A belt-drive unit on a stone router swings about a pivot so that its pinion can be set against a rack, and this lug is the fixed thread for the M8 screw that pushes it. The screw's axis runs parallel to a 20 mm thick mounting plate and 27.5 mm from its face, and the plate has two 6.6 mm holes 20 mm apart, on a line square to the axis. If the unit's locking bolts slip at stall, the screw pushes with up to 1.9 kN along its axis; the place is under covers but damp, and 360 lugs are needed a year.

The lug is a short post that the screw tries to tip over. At 27.5 mm from the plate, 1.9 kN makes 52 N m. The post is 20 mm thick along the screw, so it tips over an edge 10 mm from its fixing screws, and each of the two M6 screws takes 2.6 kN. That is well below the 9 kN or so they are tightened to.

It is sawn from 35 x 20 mm flat bar in S235, 42 mm long, which leaves 14.5 mm of steel beyond the M8 axis. The M8 thread runs through the full 20 mm. The M6 threads are 14 mm deep from the foot, and lie 10 mm to either side, so they pass clear of the M8 hole. Tumbling takes off the saw's burrs, and 8 µm of zinc protects it without clogging the threads.

CAD program (CadQuery, mm):

```python
"""Lug. Takes the adjusting screw on its x axis."""

import math
import cadquery as cq

PITCH = {6: 1}
DRILL_POINT = 140

HOUSING_T = 40
LID_T = 15
UNIT_T = HOUSING_T + LID_T
ADJUSTER_Z = UNIT_T / 2
LUG = (20, 35, 42)
LUG_SCREWS = (-10, 10)


def tapped_blind(size, depth):
    """A blind tapped hole going up from the origin, with its drill point."""
    pitch = PITCH[size]
    drill = size - pitch
    drill_depth = depth + max(3 * pitch, 2)
    tip = drill / 2 / math.tan(math.radians(DRILL_POINT / 2))
    return (
        cq.Workplane("XZ")
        .polyline([
            (0, 0),
            (size / 2, 0),
            (size / 2, depth),
            (drill / 2, depth),
            (drill / 2, drill_depth),
            (0, drill_depth + tip),
        ])
        .close()
        .revolve(360, (0, 0), (0, 1))
    )


lug = (
    cq.Workplane("XY", origin=(0, 0, -ADJUSTER_Z))
    .box(*LUG, centered=(True, True, False))
    .faces(">X")
    .workplane(origin=(0, 0, 0))
    .hole(8)
)

screw_hole = tapped_blind(6, 14)
for y in LUG_SCREWS:
    lug = lug.cut(screw_hole.translate((0, y, -ADJUSTER_Z)))

result = lug
```
